We need the rear cover of a small greased gearbox. It closes the case, holds the input seal and centres the motor adapter (35 mm bore). Take heights from its rear face, going in.

- Case: 44 mm outside, face at 7.82, recess 36.4 mm and 2.88 deep. Four M2 threads on a 40 mm circle at 45°, 135° and so on; a 1.2 mm dowel at 90° on 40.2 stands 2 mm out.
- A flat ring, 32 to 36.2 mm, must be held at 10.22.
- Seal: 14 x 20 x 3, flush with the rear face. The shaft through it is 14 mm.
- A thrust washer, 14.2 to 17 mm, lies at 3.8.
- Turning inside: a 29 mm ring from 6.6 up, and six 4.5 mm screw heads on a 22 mm circle, down to 4.1.

No gear torque passes through it. Grease must stay in. 1,000 a year.

This is a turned part with a few holes, so I cut it from 42CrMo4 bar in two chuckings and oil it.

The spigot is 36.38 mm, 0.02 under the recess, and ends at 10.22, where it holds the flat ring. A groove with a 35.5 mm floor leaves 0.45 mm for an O-ring of 0.6 mm cord, a squeeze of 25%.

Inside, the pocket has two steps, 29.6 mm for the turning ring and 27.1 for the screw heads, each 0.3 mm clear all round. Its floor at 3.8 carries the washer and leaves 0.3 under the heads. Below the floor, a lip 0.8 mm thick with a 14.8 mm hole stops the seal.

The pilot is 35 mm and 2.5 long, with a cone from its shoulder to the 44 mm rim. The screw heads lie in open milled seats, 4.4 mm wide, which leave 1.5 mm of steel under them. The dowel's pocket is blind, 2.1 deep.

The part in build123d (millimetres):

```python
"""Base."""

from math import cos, dist, radians, sin
from build123d import *

BREAK, LEAD_IN = 0.2, 0.3
BASE_PLAY = 0.02
END_PLAY, ROOM = 0.1, 0.3  # beside a piece that runs between faces; between pieces that pass each other
BODY_D = 44
SCREW_PCD = 40
SCREW_HOLE_D = 2.2
CAP_HEADS = {2: (3.8, 1.5), 2.5: (4.5, 2)}  # ISO 4762: head and socket
DOWEL_L = 6
DOWEL_ANGLE, DOWEL_DEPTHS, DOWEL_HOLE_D = 90, (3, 4), 1.3
SPIGOT_D = 36.4
SPIGOT_H = 2.4
DOWEL_PCD = (BODY_D + SPIGOT_D) / 2  # in the middle of the case's wall, 1.6 d from each edge
ORING_D = 35.5
GROOVE_W = 0.8
PILOT_D, PILOT_H, STEP_D, BASE_T = 35, 2.5, 39, 1.5  # the pilot centres the adapter of a 40 mm servo; from its shoulder a cone rises to the rim
BASE_SCREW_ANGLES = (45, 135, 225, 315)
HEAD_SEAT_W = 4.4
POST_PCD = 22
SUPPORT_D = 29
SUPPORT_T = 4
POST_THREAD = 2.5
HUB_D = 14
STUB = 6
STRIP_T = 0.38
INPUT_SEAL = (HUB_D, 20, 3)
SEAL_STOP_D = 14.8
SEAL_STOP_T = 0.8
Z_BASE = STUB
Z_THRUST = Z_BASE + INPUT_SEAL[2] + SEAL_STOP_T
Z_SUPPORT = Z_THRUST + ROOM + POST_THREAD
Z_FLOOR = Z_SUPPORT + SUPPORT_T  # the far face of the turning ring; the Z_ heights count from the shaft's end, 6 behind the rear face
Z_PIN_RING = Z_FLOOR - STRIP_T - SPIGOT_H


def polar(pcd, angle, z=0):
    return (pcd / 2 * cos(radians(angle)), pcd / 2 * sin(radians(angle)), z)


def chamfered(corners):
    """The points (radius, z) of a turned outline, from its corners (diameter, z) or (diameter, z, chamfer)."""
    plain, points = [(c[0] / 2, c[1]) for c in corners], []
    for k, (r, z) in enumerate(plain):
        if len(corners[k]) == 2:
            points.append((r, z))
            continue
        for other in (plain[k - 1], plain[(k + 1) % len(plain)]):
            share = corners[k][2] / dist((r, z), other)
            points.append((r + (other[0] - r) * share, z + (other[1] - z) * share))
    return points


def half_section(corners):
    with BuildSketch(Plane.XZ) as sketch:
        with BuildLine():
            Polyline(*chamfered(corners), close=True)
        make_face()
    return sketch.sketch


def ring_sketch(bore, outside, z):
    with BuildSketch(Plane.XY.offset(z)) as sketch:
        Circle(outside / 2)
        Circle(bore / 2, mode=Mode.SUBTRACT)
    return sketch.sketch


def base_screw_places(z=0):
    return [polar(SCREW_PCD, angle, z) for angle in BASE_SCREW_ANGLES]


def dowel_place(z=0):
    return polar(DOWEL_PCD, DOWEL_ANGLE, z)


BASE_JOINT, BASE_FLOOR, BASE_LEDGE = Z_PIN_RING - Z_BASE, Z_THRUST - Z_BASE, Z_SUPPORT - ROOM - Z_BASE
RING_ROOM_D, HEAD_ROOM_D = SUPPORT_D + 2 * ROOM, POST_PCD + CAP_HEADS[POST_THREAD][0] + 2 * ROOM
BASE_POCKET = DOWEL_L - DOWEL_DEPTHS[1] + END_PLAY
BASE_SECTION = [
    (INPUT_SEAL[1], 0, LEAD_IN), (PILOT_D, 0, LEAD_IN), (PILOT_D, PILOT_H), (STEP_D, PILOT_H),
    (BODY_D, BASE_JOINT - BASE_T), (BODY_D, BASE_JOINT, BREAK), (SPIGOT_D - BASE_PLAY, BASE_JOINT),
    (SPIGOT_D - BASE_PLAY, BASE_JOINT + SPIGOT_H, LEAD_IN), (RING_ROOM_D, BASE_JOINT + SPIGOT_H, LEAD_IN), (RING_ROOM_D, BASE_LEDGE),
    (HEAD_ROOM_D, BASE_LEDGE), (HEAD_ROOM_D, BASE_FLOOR), (SEAL_STOP_D, BASE_FLOOR), (SEAL_STOP_D, INPUT_SEAL[2]), (INPUT_SEAL[1], INPUT_SEAL[2])]

with BuildPart() as base:
    revolve(half_section(BASE_SECTION), Axis.Z)
    extrude(ring_sketch(ORING_D, BODY_D, BASE_JOINT + SPIGOT_H / 2), GROOVE_W / 2, both=True, mode=Mode.SUBTRACT)
    with BuildSketch():
        for angle in BASE_SCREW_ANGLES:
            with Locations(polar(SCREW_PCD + HEAD_SEAT_W, angle)):
                SlotCenterToCenter(HEAD_SEAT_W, HEAD_SEAT_W, angle)
    extrude(amount=BASE_JOINT - BASE_T, mode=Mode.SUBTRACT)
    with Locations(*base_screw_places()):
        Hole(SCREW_HOLE_D / 2)
    with Locations(dowel_place(BASE_JOINT)):
        CounterSinkHole(DOWEL_HOLE_D / 2, DOWEL_HOLE_D / 2 + LEAD_IN, BASE_POCKET, 118)

result = base.part
```
